An AC magnet shifts our hydraulic pilot valve, with its armature running in oil at up to 206 bar. This part is the fixed pole, and it also holds the core tube to the valve body. 3,000 a year.

Distances are from the body's end face.

**Inward:** an M18 × 1 thread to 12 mm deep, with a mouth 20 mm wide and 3.3 mm deep for a 16 × 2.5 mm O-ring. The spool's stop washer, 16 mm across, rests 10.2 mm inside. The spool's 6 mm stub passes through it to 6 mm inside.

**Outward:** the coil, bored 23.3 mm, slides over. It has room for a 25.6 mm flange up to 4 mm, and its flux washer lies at 4 to 7 mm. A non-magnetic sleeve, 23 mm outside and 18.1 mm inside, starts at 24 mm and needs a permanent, oil-tight joint. The armature seats at 28 mm.

A 4 mm push pin runs through the middle. A copper shading ring, 15 × 12.2 × 1.8 mm, sits in the face.

The pole has to carry flux, resist oil and weld to the sleeve, so I turn it from 430, a magnetic stainless steel.

The threaded nose is 10.2 mm long, and its end stops the washer. A pocket 10.5 mm wide and 6 mm deep clears the spool's stub by 1.8 mm. Beyond it a 4.8 mm bore leaves oil room round the push pin. At 206 bar the thread holds π/4 × 20² × 20.6 = 6.5 kN.

Outside the 25 × 3 mm flange the pole is 23 mm in diameter, which leaves only 0.15 mm to the coil. The spanner flats, 19 mm across, run from 8 to 18 mm. Nearer the flange they would widen the gap at the flux washer.

An 18.05 mm spigot centres the sleeve for welding. The face has a groove from 12 to 15 mm in diameter, 2 mm deep, so the shading ring lies 0.2 mm below it. The ring surrounds 95 of the face's 174 mm², and the delayed flux there holds the armature when the current passes zero.

The part in FreeCAD (millimetres):

```python
"""Pole piece."""

import FreeCAD as App
import Part
from FreeCAD import Vector

ENDS = (-1, 1)
NOSE_RING = (16, 2.5)
CHAMBER_DEPTH = 14
GLAND_DEPTH = 3.3
PILOT_STROKE = 3
WASHER_T = 0.8
NOSE_D = 18
NOSE_BORE = 10.5
NOSE_L = CHAMBER_DEPTH - PILOT_STROKE - WASHER_T
FLANGE_D = 25
FLANGE_T = 3
TUBE_D = 23
POLE_FACE, POLE_BORE, POLE_POCKET, POLE_FLATS, POLE_FLATS_AT = 28, 4.8, 6, 19, (8, 18)
SLEEVE_AT = (24, 36)
SLEEVE_BORE = 18.1
SLIP = 0.05
SHADING_D = 15
SHADING_W = 1.5
SHADING_DEPTH = 2


def block(x, y, z):
    """A box between two values on each axis."""
    return Part.makeBox(abs(x[1] - x[0]), abs(y[1] - y[0]), abs(z[1] - z[0]),
                        Vector(min(x), min(y), min(z)))


def turned(*outline):
    """A solid of revolution about z, from (diameter, z) corners."""
    points = [Vector(d / 2, 0, z) for d, z in outline]
    profile = Part.Face(Part.makePolygon(points + points[:1]))
    return profile.revolve(Vector(0, 0, 0), Vector(0, 0, 1), 360)


def ring(inner, outer, start, end):
    return turned((inner, start), (outer, start), (outer, end), (inner, end))


def nose(length):
    return [(NOSE_BORE, -length), (NOSE_D - 1.6, -length), (NOSE_D, 0.8 - length), (NOSE_D, -GLAND_DEPTH),
            (NOSE_RING[0], -GLAND_DEPTH), (NOSE_RING[0], 0), (FLANGE_D, 0)]


floor = POLE_POCKET - NOSE_L
pole = turned(*nose(NOSE_L), (FLANGE_D, FLANGE_T), (TUBE_D, FLANGE_T), (TUBE_D, SLEEVE_AT[0]),
              (SLEEVE_BORE - SLIP, SLEEVE_AT[0]), (SLEEVE_BORE - SLIP, POLE_FACE), (POLE_BORE, POLE_FACE),
              (POLE_BORE, floor), (NOSE_BORE, floor))
pole = pole.cut(ring(SHADING_D - 2 * SHADING_W, SHADING_D, POLE_FACE - SHADING_DEPTH, POLE_FACE))
for side in ENDS:  # spanner flats
    pole = pole.cut(block((side * POLE_FLATS / 2, side * TUBE_D), (-TUBE_D, TUBE_D), POLE_FLATS_AT))

result = pole
Part.show(result)
```
